Blocks are gripped in an open-bottomed box between a fixed wall and a swinging flap. This part closes the box at front and rear and props the wall.

Datum: x from the wall's outer face, z from the box's lower edge.

- The wall is 4 mm thick, with a 2 mm deep rebate along its edge for this part.
- The roof's rebate ends at z 203.
- The flap swings inward between the two ends. Its edges run 5.5 mm inside the box's outer faces.
- A hinge cleat fills x 73 to 85 under the roof.
- At the front, a bar for the flap's return band is bolted on with M3 at x 24 and 49, z 197, and screwed to the cleat further out. The bolt at x 49 carries up to 40 N in the panel's plane, mostly upward.
- Indoor use.
- Two a year, front and rear.

I make this panel from 4 mm plywood on the router. With the flap's edge 5.5 mm inside the box, that leaves 1.5 mm for the flap to pass.

It is 203 mm high and fills both rebates, so it is glued along the wall and under the roof. Standing on edge against the wall, it is a deep rib that keeps the wall's foot from bending when a block is gripped.

The width of 56 mm comes from the band's bar. The part starts at x 2, so the outer bolt's centre is 47 mm along it and 9 mm from the free edge. Above the bolt's hole are 4.3 mm of wood, glued into the roof, which bear the 40 N. The panel still stops 15 mm short of the cleat.

Both copies get the two 3.4 mm bolt holes, although only the front one uses them. That leaves one drawing and no wrong piece to fit.

The model, in FreeCAD:

```python
"""Box end, drawn flat: x = 0 lies at the brief's x 2, and y is the brief's z."""

import FreeCAD as App
import Part
from FreeCAD import Vector

CLEAR_3 = 3.4
PLY = 4
REBATE = 2
BOX_HEIGHT = 205
END_WIDTH = 56
TOP_STRIP_Z = 197
TOP_STRIP_SCREWS = (24, 49)

WALL_HEIGHT = BOX_HEIGHT - PLY + REBATE
END_HOLES = [(x - PLY + REBATE, TOP_STRIP_Z, CLEAR_3) for x in TOP_STRIP_SCREWS]

part = Part.makeBox(END_WIDTH, WALL_HEIGHT, PLY)
for x, y, d in END_HOLES:
    part = part.cut(Part.makeCylinder(d / 2, PLY + 2, Vector(x, y, -1)))

result = part
Part.show(result)
```
